This shaft turns piston force into torque in an air motor and also times its air. Distances in mm run back from the tip. A coupling grips the first 20 at 10 diameter. Bearings sit at 25.5 to 33.5 (12 bore, locates the shaft) and 79 to 86 (20 bore, slides). Between them a fixed sleeve has a 16 bore from 35.5 to 39.5 and a 19 bore from 42.5 to 76.5.

Ports open into the sleeve at 45.5 and 70.5, and three 7 mm cylinder holes at 57.5, 120° apart. A ball bearing, 12 x 28 x 8, serves as the crank's roller, centred at 106.5 with 8.5 throw and carries 490 N. Behind the rear bearing the housing is 33.5 across up to 89.8, then 50. In there the cylinder liners leave the crank only 34 across from 90 to the roller, and the pistons that press on the roller reach forward to 91.6. The motor runs both ways to 800 rpm on dry air, in damp sheds. Make 600 a year.

One piece carries output, valve and crank, so the timing can't slip. It is turned from 420 stainless, which hardens for the bearing seats and resists damp; seats and journal are then ground, with run-outs for the wheel.

Two opposite pockets, 90° from the throw, connect the cylinders to one port each through a slot and a ring groove. The land between them is 8 mm wide against 7 mm holes, so supply never meets exhaust, and each cylinder is fed for about 173°. The journal is 18.92 mm, leaving room for a 0.02 mm dry-film lacquer that beds into the sleeve.

The front end of the valve steps down to 15.92 mm, so its seal ring passes the ports without touching them. At the rear ring groove, 14 mm across, the crank's load bends the shaft to about 35 MPa.

A 3 mm cross hole takes the pin that holds the shaft to its front bearing. There is no counterweight: the unbalance, with roller and pistons, is about 6 N at 800 rpm.

The part in build123d (millimetres):

```python
"""Shaft: z runs along its axis toward the tip, which lies at z = 80.5; a place s back from the tip is at z = 80.5 - s."""

from math import radians, tan
from build123d import *

SMALL_BREAK = 0.2
BREAK = 0.3
CHAMFER = 0.5
LEAD_IN = 1
DRILL_POINT = 140
SHAFT_OUT = 25.5
NOSE_L = 43
SPIGOT_L = 12
FRONT_Z = NOSE_L + SPIGOT_L
CYLINDER_Z = -26  # the middle of the crank's roller
PORT_A_Z = 35
PORT_B_Z = 10
B6001 = (12, 28, 8, 15.5, 24.5)
B6804 = (20, 32, 7, 23.8, 28.5)
FRONT_BEARING_Z = FRONT_Z - B6001[2]
REAR_BEARING_Z = -5.5
REAR_SHOULDER_Z = REAR_BEARING_Z + B6804[2]
BEARING_GRIP = 0.01
FLOAT_PLAY = 0.01
END_FLOAT = 0.3
VALVE_Z = 23
THROW = 8.5
TIP_Z = FRONT_Z + SHAFT_OUT
OUTPUT_D, STEP_L, STEP_R = 10, 5, 0.5
CENTRE_D, CENTRE_ANGLE = 3, 60
CROSS_PIN = (3, 20, 0.6)
PIN_GAP = 0.2
FRONT_PIN_Z = FRONT_Z + PIN_GAP + CROSS_PIN[0] / 2
VALVE_D = 19
VALVE_PLAY = 0.08
NECK_D = 16  # the front valve ring's smaller bore, so that it slides over no port on its way in
RING_D, RING_W, RING_R = 14, 4, 1  # the two ring grooves
JOURNAL_Z0, JOURNAL_Z1 = REAR_SHOULDER_Z + 0.7, PORT_A_Z - RING_W / 2
VALVE_RING_WALL = 1
VALVE_RING_FREE = 0.3
VALVE_GROOVE_W = 2.1
FRONT_RING_Z, REAR_RING_Z = 42.5, 6
POCKET_W, POCKET_FLOOR, SLOT_FLOOR, POCKET_R = 6, 4, 5.5, 1
RELIEF_W, RELIEF_R = 1.2, 0.5  # run-out for the grinding wheel
HUB_D, HUB_Z = 23, REAR_BEARING_Z - END_FLOAT
WEB_D, WEB_Z0, WEB_Z1 = 32.5, -10.3, -6.5  # no counterweight: the unbalance is 6 N at top speed
BOSS_D, BOSS_ROOT_D, CRANK_END_Z = 14, 15.2, -33
ROLLER_Z = CYLINDER_Z - B6001[2] / 2
CLIP_GROOVE_D = 11.5
CLIP_GROOVE_W = 1.1
JOURNAL_D, SHAFT_NECK_D = VALVE_D - VALVE_PLAY, NECK_D - VALVE_PLAY
TIGHT_SEAT_D, SLIDING_SEAT_D = B6001[0] + BEARING_GRIP, B6804[0] - FLOAT_PLAY
SHAFT_OUTSIDE = [
    (OUTPUT_D, TIP_Z, BREAK), (OUTPUT_D, FRONT_Z + STEP_L, -STEP_R), (TIGHT_SEAT_D, FRONT_Z + STEP_L, BREAK), (TIGHT_SEAT_D, FRONT_BEARING_Z),
    (SHAFT_NECK_D, FRONT_BEARING_Z, CHAMFER), (SHAFT_NECK_D, JOURNAL_Z1), (JOURNAL_D, JOURNAL_Z1, BREAK), (JOURNAL_D, JOURNAL_Z0),
    (SLIDING_SEAT_D, JOURNAL_Z0 - LEAD_IN), (SLIDING_SEAT_D, HUB_Z), (HUB_D, HUB_Z), (HUB_D, WEB_Z1, -STEP_R), (WEB_D, WEB_Z1, BREAK), (WEB_D, WEB_Z0)]
SHAFT_RELIEFS = [(d - 2 * RELIEF_R, z) for d, z in ((B6001[0], FRONT_BEARING_Z), (VALVE_D, JOURNAL_Z0), (B6804[0], HUB_Z))]  # root diameter, rear edge
VALVE_GROOVES = [(d - 2 * (VALVE_RING_WALL + VALVE_RING_FREE), z - VALVE_GROOVE_W / 2) for d, z in ((NECK_D, FRONT_RING_Z), (VALVE_D, REAR_RING_Z))]
CRANK_PIN = [
    (TIGHT_SEAT_D, CRANK_END_Z, CHAMFER), (TIGHT_SEAT_D, ROLLER_Z + B6001[2]), (BOSS_D, ROLLER_Z + B6001[2], SMALL_BREAK), (BOSS_D, WEB_Z0, -STEP_R)]
CRANK_RELIEF = (B6001[0] - 2 * RELIEF_R, ROLLER_Z + B6001[2] - RELIEF_W)


def half_section(outline):
    """The sketch of a turned outline, to revolve about z."""
    with BuildSketch(Plane.XZ) as sketch:
        Polygon(*[(d / 2, z) for d, z, *_ in outline], align=None)
        for d, z, *edge in outline:
            if edge:
                corner = sketch.vertices().sort_by_distance((d / 2, z))[0]
                chamfer(corner, edge[0]) if edge[0] > 0 else fillet(corner, -edge[0])
    return sketch.sketch


def to_axis(outline):
    """An outline closed along the axis."""
    return [(0, outline[0][1]), *outline, (0, outline[-1][1])]


def ring(inside, outside, z, width, root_r=0):
    """The outline of a plain ring, or of a groove with radii at its root."""
    root = (-root_r,) if root_r else ()
    return [(inside, z, *root), (outside, z), (outside, z + width), (inside, z + width, *root)]


def point_length(d, angle=DRILL_POINT):
    return d / 2 / tan(radians(angle / 2))


def slot_end(port_z):
    """The centre of a valve slot's round end, on the edge of its ring groove."""
    return port_z + RING_W / 2 * (1 if port_z < VALVE_Z else -1)


with BuildPart() as shaft:
    revolve(half_section([(0, TIP_Z - point_length(CENTRE_D, CENTRE_ANGLE)), (CENTRE_D, TIP_Z), *SHAFT_OUTSIDE, (0, WEB_Z0)]), Axis.Z)
    for d, z in SHAFT_RELIEFS:
        revolve(half_section(ring(d, HUB_D, z, RELIEF_W, RELIEF_R)), Axis.Z, mode=Mode.SUBTRACT)
    # The valve: each port has a ring groove, a slot and a timing pocket, A on +x and B on -x
    for side, port_z in ((1, PORT_A_Z), (-1, PORT_B_Z)):
        revolve(half_section(ring(RING_D, HUB_D, port_z - RING_W / 2, RING_W, RING_R)), Axis.Z, mode=Mode.SUBTRACT)
        with BuildSketch(Plane.XZ), Locations((side * (POCKET_FLOOR + VALVE_D / 2), VALVE_Z)):
            RectangleRounded(VALVE_D, POCKET_W, POCKET_R)
        extrude(amount=VALVE_D, both=True, mode=Mode.SUBTRACT)
        with BuildPart(mode=Mode.SUBTRACT) as slot:
            with BuildSketch(Plane.YZ.offset(side * SLOT_FLOOR)):
                SlotCenterPoint((0, (VALVE_Z + slot_end(port_z)) / 2), (0, VALVE_Z), POCKET_W)
            extrude(amount=side * VALVE_D / 2)
            fillet(slot.edges().group_by(Axis.X)[0 if side > 0 else -1], POCKET_R)
    # A valve ring closes each end of the valve, with a close land behind it
    for d, z in VALVE_GROOVES:
        revolve(half_section(ring(d, HUB_D, z, VALVE_GROOVE_W, RELIEF_R)), Axis.Z, mode=Mode.SUBTRACT)
    # Crank pin, with its grinding relief and circlip groove
    with BuildPart(mode=Mode.PRIVATE) as pin:
        revolve(half_section(to_axis([*CRANK_PIN, (BOSS_ROOT_D, WEB_Z0), (BOSS_ROOT_D, (WEB_Z0 + WEB_Z1) / 2)])), Axis.Z)
        revolve(half_section(ring(CRANK_RELIEF[0], HUB_D, CRANK_RELIEF[1], RELIEF_W, RELIEF_R)), Axis.Z, mode=Mode.SUBTRACT)
        revolve(half_section(ring(CLIP_GROOVE_D, BOSS_D, ROLLER_Z - CLIP_GROOVE_W, CLIP_GROOVE_W)), Axis.Z, mode=Mode.SUBTRACT)
    with Locations((0, THROW)):
        add(pin.part)
    # Hole for the cross pin
    with BuildSketch(Plane.YZ), Locations((0, FRONT_PIN_Z)):
        Circle(CROSS_PIN[0] / 2)
    extrude(amount=VALVE_D, both=True, mode=Mode.SUBTRACT)

result = shaft.part
```
